- Carries a worm box with its motor, about 10 kg, beside the bearing barrel of a glass lifter's turning head.
- Datum: the barrel's axis, and the plane on which the box sits. The barrel is steel, 86 mm in diameter.
- The box's output shaft is 159 mm from the axis and points down, with a 32 mm collar. Round it are a register, 70 mm across and 2.5 mm high, and four M8 threads on an 85 mm circle, at 45 degrees.
- The box covers 99 to 243 mm from the axis and must slide 1 mm each way to set the gear mesh.
- A 261 mm gear turns 38 mm below the seat. Its teeth push with 1.7 kN.
- The seat must be square to the barrel's bearings.
- A guard below needs two M5 threads, 209 mm out and 20 mm apart.
- A 96 mm wide cross bar closes the outer end, at 268 mm.
- 60 a year.

The gear mesh needs a stiff, square seat more than a strong one. I take one S355 plate, 15 mm thick and 96 mm wide, laser-cut with its shaft hole and bolt slots and welded to the barrel. Its root wraps 112 degrees of the barrel, which gives about 85 mm of seam on each face.

Welding tilts the plate. Therefore the seat is milled afterwards, from 95 to 247 mm out, down to 13 mm: 4 mm more than the box at each end.

Everything the box touches is long by the 1 mm of setting each way. The bolt holes are 9 mm slots, and the recess for the register is 70.2 mm wide, 2 mm longer than wide and 3 mm deep, so it guides the box straight toward the gear. The 40 mm shaft hole leaves 4 mm round the collar, and 3 mm with the box pushed to one end.

The guard's two M5 threads go right through. Their 4.2 mm holes are too small to laser-cut in 15 mm plate, so they are drilled.

CAD program (CadQuery, mm):

```python
"""Gear deck. The origin is on the barrel's axis, level with the deck's underside; the box's seat is at z = 13, and the deck runs out toward -y."""

import math
import cadquery as cq

WELD_GAP = 0.3
CLEAR = {3: 3.4, 4: 4.5, 5: 5.5, 6: 6.6, 8: 9, 10: 11}
BARREL_D = 86
DECK_W = 96
DECK_T = 15
DECK_END = 278
DECK_FACED, DECK_SEAT = 13, (95, 247)  # the worm box's seat is faced after welding, square to the bearings: what is left, from and to
DECK_ROOT, DECK_TAPER, MESH_SET = 24, 65, 1  # the worm box slides 1 each way to set the mesh
DECK_HOLE, DECK_RECESS = 40, (70.2, 3)  # for the pinion shaft; for the worm box's register
GUARD_SCREWS = [(x, -50) for x in (-10, 10)]
STOP_T = 10
MODULE = 1.5
WHEEL_TEETH = 172
PINION_TEETH = 40
CENTRES = MODULE * (WHEEL_TEETH + PINION_TEETH) / 2
BOX_PCD = 85


def polar(r, angle):
    return r * math.cos(math.radians(angle)), r * math.sin(math.radians(angle))


BOX_SCREWS = [polar(BOX_PCD / 2, a) for a in range(45, 360, 90)]
DECK_THREADS = [(x, y - CENTRES) for x, y in GUARD_SCREWS]

half = DECK_W / 2
deck = (
    cq.Workplane("XY")
    .polyline([(-half + 8, -DECK_ROOT), (-half, -DECK_TAPER), (-half, -DECK_END + STOP_T), (half, -DECK_END + STOP_T), (half, -DECK_TAPER), (half - 8, -DECK_ROOT)])
    .close()
    .extrude(DECK_T)
)
barrel = cq.Workplane("XY").circle((BARREL_D + WELD_GAP) / 2).extrude(DECK_T)
shaft_hole = cq.Workplane("XY", origin=(0, -CENTRES, 0)).circle(DECK_HOLE / 2).extrude(DECK_T)
box_slots = (
    cq.Workplane("XY", origin=(0, -CENTRES, 0))
    .pushPoints(BOX_SCREWS)
    .slot2D(2 * MESH_SET + CLEAR[8], CLEAR[8], 90)
    .extrude(DECK_T)
)
seat = cq.Workplane("XY", origin=(0, -DECK_SEAT[1], DECK_FACED)).box(
    DECK_W, DECK_SEAT[1] - DECK_SEAT[0], DECK_T, centered=(True, False, False)
)
recess = (
    cq.Workplane("XY", origin=(0, -CENTRES, DECK_FACED))
    .slot2D(2 * MESH_SET + DECK_RECESS[0], DECK_RECESS[0], 90)
    .extrude(-DECK_RECESS[1])
)
threads = cq.Workplane("XY").pushPoints(DECK_THREADS).circle(5 / 2).extrude(DECK_T)

result = deck.cut(barrel).cut(shaft_hole).cut(box_slots).cut(seat).cut(recess).cut(threads)
```
